The tube you are to design is the vacuum wall between a growing crystal and the furnace around it. It stands upright and still while a heated chamber, 425 mm high and at up to 1700 °C, moves along its outside in air.

From the face that it stands on:
- The lower seals grip a 60 mm diameter between 11 and 26 mm up.
- The upper seals grip the same diameter between 808 and 823 mm.
- A lid closes the space at 841 mm and must never be touched, hot or cold.

The seals are rubber rings of 59 mm bore in cooled flanges, and the tube is pushed through them. A crucible holder of 46 mm passes up the inside. Pressure inside runs from vacuum to 0.2 bar above atmosphere. Thirty a year, plus spares.

Gas-tight at 1700 °C, in air outside and vacuum inside, points to dense alumina. The tube is pressed isostatically and fired. Firing leaves it neither round nor smooth enough for rubber, so it is ground all along the outside and on both ends.

The bore is 50 mm, which leaves 2 mm round the holder and a 5 mm wall. Under full vacuum the wall sees only 0.1 MPa × 30 / 5 = 0.6 MPa in compression. Heat is the harder duty, so changes of temperature must stay slow.

Length is set by the top. At 830 mm the tube stands 7 mm past the upper seals and 11 mm short of the lid. If the 425 mm in the chamber were all at 1700 °C, it would grow by 425 × 8.5 × 10⁻⁶ × 1680 = 6 mm, so it stays clear.

All end edges have 1 mm chamfers, which lead it through the seals without cutting them.

The model, in FreeCAD:

```python
"""Process tube."""

import FreeCAD as App
import Part
from FreeCAD import Vector

TUBE_D = 60
TUBE_BORE = 50
TUBE_LENGTH = 830
TUBE_CHAMFER = 1


tube = Part.makeCylinder(TUBE_D / 2, TUBE_LENGTH).cut(Part.makeCylinder(TUBE_BORE / 2, TUBE_LENGTH))
tube = tube.makeChamfer(TUBE_CHAMFER, [e for e in tube.Edges if isinstance(e.Curve, Part.Circle)])

result = tube
Part.show(result)
```
